Dumbbell plates hang on one another by a rail on each outer face. Datum: that face on the plate's axis; Y up, Z outward, angles from the horizontal.

1. The next plate's groove is 45.2 mm wide at Y 89 and narrows by 4 degrees a side to its closed end at Y -60. Its flanks are undercut by 30 degrees; it is 7.1 mm deep at the top. The rail must enter from above 10 mm off centre and never jam.
2. A latch finger, 2.5 mm thick and 47 to 59 mm from the axis, with its tip at Z 1.2, swings in from 60 to 74 degrees, from either side. It takes 900 N along its radius, and must draw up a plate hanging 0.6 mm low.
3. Three M5 countersunk screws at (0, 67), (0, 0) and (0, -47) clamp the rail to steel at Z -2, through 14.4 mm holes in a plastic wall.
4. It closes a notch in the top rim, 6.7 mm deep, between 85.7 and 89 mm radius.
5. 200,000 a year.

Undercut flanks, notches and bosses in one piece, 200,000 times a year, suit die-cast zinc. It is painted, with the flanks and ledges left bare for fit.

The rail has 0.1 mm of play at each flank and stands on the groove's end. If the 4 degree taper carried the load it would wedge, since that is below the friction angle. The nose is 21 mm wide, so it finds the 45 mm mouth from 12 mm off centre.

Both flanks have a latch notch, so one casting serves either hand. Its ledge lies at 46.7 mm radius, 0.3 mm under the finger. The lead-in drops 0.5 mm over 10 degrees, a slope of 3.5 degrees that lifts a low plate and does not slide back. The ledge bears 900 / (2.5 x 5.3) = 68 MPa.

Bosses of 14 mm reach through the plastic to the steel. The back is cored 2 mm deep between them, but stays solid behind the notches. A cap at the top fills the notch in the rim.

The part in CadQuery (millimetres):

```python
"""Tongue."""

from math import cos, radians, sin, tan
import cadquery as cq

HEAD_T = 11
PLATE_R = 89
WALL = 2
DRAFT = 1
PLAY = 0.2
CORE_INSET = 3.3
TONGUE_W, TONGUE_H, FLANK, FLANK_R, TAPER = 45, 7, 30, 0.6, 4
TONGUE_FOOT, NOSE_W, NOSE_ANGLE, FACE_SLOPE, TONGUE_HOLLOW = -60, 21, 30, 0.6, 2
CAP_L = 6.5
BADGE_D = 10
BADGE_DEPTH = 0.4
SCREWS = [(0, 67), (0, 0), (0, -47)]
SCREW_D = 5
SCREW_HOLE = 5.6
SCREW_Z = 5.5
CSK = 2.24  # ISO 10642: head diameter over thread diameter
BOSS_D = 14
THROW = 14
FINGER_ANGLE = 60
FINGER_R = 47
FINGER_W = 12
LEDGE_PLAY, RAMP, RAMP_DROP = 0.3, (52, 70), 0.9  # the ledge's lead-in climbs at 3.5 degrees


def polar(r, angle):
    a = radians(angle)
    return r * cos(a), r * sin(a)


def pins(points, d, z0, z1):
    """A round boss or core pin at each point, d across at z0."""
    h = abs(z1 - z0)
    pin = cq.Solid.makeCone(
        d / 2, d / 2 - h * tan(radians(DRAFT)), h, cq.Vector(0, 0, z0), cq.Vector(0, 0, z1 - z0)
    )
    return cq.Workplane("XY").pushPoints(points).eachpoint(lambda loc: pin.moved(loc), True)


def sector(r0, r1, a0, a1):
    mid = (a0 + a1) / 2
    return (
        cq.Workplane("XY")
        .moveTo(*polar(r0, a0))
        .lineTo(*polar(r1, a0))
        .threePointArc(polar(r1, mid), polar(r1, a1))
        .lineTo(*polar(r0, a1))
        .threePointArc(polar(r0, mid), polar(r0, a0))
        .close()
        .val()
    )


def wedge(wider, foot, top=PLATE_R + 5):
    """The outline of the tongue's root, wider by so much a side."""
    low, high = (TONGUE_W / 2 + wider - (PLATE_R - y) * tan(radians(TAPER)) for y in (foot, top))
    return [(-low, foot), (low, foot), (high, top), (-high, top)]


def half_space(origin, normal):
    """A block on the normal's side of a plane, larger than the part."""
    return cq.Workplane(cq.Plane(origin=origin, normal=normal)).rect(400, 400).extrude(200)


def dovetail():
    """The tongue's body on z = 0."""
    high = TONGUE_H + 2
    outline = wedge(high * tan(radians(FLANK)), TONGUE_FOOT - high, PLATE_R + 5 + high)
    return (
        cq.Workplane("XY")
        .polyline(outline)
        .close()
        .extrude(high, taper=FLANK)
        .mirror("XY")
        .translate((0, 0, high))
        .cut(half_space((0, PLATE_R, TONGUE_H), (0, -tan(radians(FACE_SLOPE)), 1)))
        .faces(">Z")
        .edges("not |X")
        .fillet(FLANK_R)
        .intersect(half_space((0, TONGUE_FOOT, 0), (0, 1, tan(radians(DRAFT)))))
    )


def latch_notch():
    """The ledge starts as a self-locking spiral that draws a low plate into line, and ends as an arc about the pivot."""
    ledge, (start, end) = FINGER_R - LEDGE_PLAY, RAMP
    outer, stop = FINGER_R + FINGER_W + 2 * LEDGE_PLAY, FINGER_ANGLE + THROW + 2
    outline = (
        cq.Workplane("XY")
        .moveTo(*polar(ledge - RAMP_DROP, start))
        .lineTo(*polar(outer, start))
        .threePointArc(polar(outer, (start + stop) / 2), polar(outer, stop))
        .lineTo(*polar(ledge, stop))
        .threePointArc(polar(ledge, (end + stop) / 2), polar(ledge, end))
        .threePointArc(polar(ledge - RAMP_DROP / 2, (start + end) / 2), polar(ledge - RAMP_DROP, start))
        .close()
        .val()
    )
    # all corners but the two ends of the ramp
    corners = cq.selectors.BoxSelector((0, 45, -1), (50, 60, 1))
    sketch = cq.Sketch().face(outline).vertices(corners).fillet(1).reset()
    return cq.Workplane("XY").placeSketch(sketch).extrude(TONGUE_H, taper=DRAFT)


def tongue_hollow(radius, solid_r, bosses):
    """Cores out the tongue's back round its bosses; the flanks stay solid from the latch notches up to solid_r."""
    notch = FINGER_ANGLE + THROW + 5
    outline = wedge(-WALL, TONGUE_FOOT + 3)
    sketch = (
        cq.Sketch()
        .polygon(outline + outline[:1])
        .circle(radius, mode="i")
        .face(sector(FINGER_R - 5, solid_r, 0, notch), mode="s")
        .face(sector(FINGER_R - 5, solid_r, 180 - notch, 180), mode="s")
        .vertices()
        .fillet(1.5)
        .reset()
    )
    return (
        cq.Workplane("XY")
        .placeSketch(sketch)
        .extrude(TONGUE_HOLLOW, taper=3 * DRAFT)
        .cut(pins(bosses, BOSS_D + PLAY, TONGUE_HOLLOW, 0))
        .faces(">Z")
        .edges()
        .fillet(1)
    )


def badge(length=2):
    """The round field for the weight on each cap."""
    y = PLATE_R - BADGE_DEPTH - PLAY
    h = PLATE_R + length - y
    return cq.Solid.makeCone(
        BADGE_D / 2, BADGE_D / 2 + h * tan(radians(3 * DRAFT)), h, cq.Vector(0, y, 0), cq.Vector(0, 1, 0)
    )


def tongue(cap, hollow, screws, boss_z):
    """A dovetail tongue with a tapered nose and a latch notch in each flank; cap is the section that reaches back over the rim."""
    root = cq.Workplane("XY").polyline(wedge(0, 0)).close().extrude(HEAD_T, taper=DRAFT).mirror("XY")
    part = (
        cq.Workplane("XZ")
        .polyline(cap)
        .close()
        .revolve(360, (0, 0, 0), (0, 1, 0))
        .intersect(root)
        .union(dovetail())
    )
    for side in (-1, 1):
        part = part.intersect(
            half_space(
                (side * NOSE_W / 2, TONGUE_FOOT, 0),
                (-side, tan(radians(NOSE_ANGLE)), tan(radians(2 * DRAFT))),
            )
        )
    notch = latch_notch()
    part = (
        part.intersect(pins([(0, 0)], 2 * PLATE_R, TONGUE_H + 1, -HEAD_T))
        .cut(notch)
        .cut(notch.mirror("YZ"))
        .union(pins(screws, BOSS_D, TONGUE_HOLLOW, boss_z))
        .cut(hollow)
    )
    return (
        part.copyWorkplane(cq.Workplane("XY", origin=(0, 0, SCREW_Z)))
        .pushPoints(screws)
        .circle(CSK * SCREW_D / 2)
        .cutBlind(TONGUE_H)
        .pushPoints(screws)
        .cskHole(SCREW_D, CSK * SCREW_D, 90)
        .cut(pins(screws, SCREW_HOLE, SCREW_Z, boss_z))
        .cut(badge())
    )


under, over = PLATE_R - CORE_INSET + 2 * PLAY, PLATE_R + 1
hollow = tongue_hollow(under - 1, FINGER_R + FINGER_W + 3, SCREWS)

result = tongue([(under, 0), (under + PLAY, -CAP_L), (over, -CAP_L), (over, 0)], hollow, SCREWS, -WALL)
```
